A robot's waist is stopped at the end of its swing by a buffer: a steel tube that folds up lengthwise. We need the block that stands behind the tube and holds it to the base.

Take the tube's rear end as x = 0 and the base's deck as z = 0. The tube is 70 wide and 40 high with 4 mm walls, lies on the deck, and is welded to the block all round where it can be reached. The deck has two M20 threads at x = 22, 23 to either side of the tube's middle.

The tube pushes along x with 200 kN as its first fold starts, then about 160 kN. The buffer is replaced after one such crash. Dusty indoor air. Two per robot, 240 a year.

A plain lump of steel does this, and it must weld well, so I saw it from S235 flat bar: 44 x 90 x 40.

The 40 height matches the tube, so the whole end of the tube bears on the block. The 90 width leaves 10 mm beside the tube on each side for a weld. With 44 along the push, the two M20 screws stand in the middle.

Their heads sink into counterbores 21 deep, which leaves 19 mm of steel under them. At 200 kN the screws would see 200,000/(2 x 245) = 408 MPa in shear if friction carried nothing, so they must be of a high class. The counterbores keep 6 mm of wall to the faces. The block is plated after welding, together with its tube.

CAD program (CadQuery, mm):

```python
"""Stop block."""

import cadquery as cq

SCREW = 20
CLEAR = 22
HEAD = 30
STOP_BLOCK = (44, 90, 40)
STOP_PITCH = 46

BLOCK_SCREWS = [(STOP_BLOCK[0] / 2, side * STOP_PITCH / 2) for side in (-1, 1)]

result = (
    cq.Workplane("XY")
    .box(*STOP_BLOCK, centered=(False, True, False))
    .faces(">Z")
    .workplane(origin=(0, 0, 0))
    .pushPoints(BLOCK_SCREWS)
    .cboreHole(CLEAR, HEAD + 1.5, SCREW + 1)
)
```
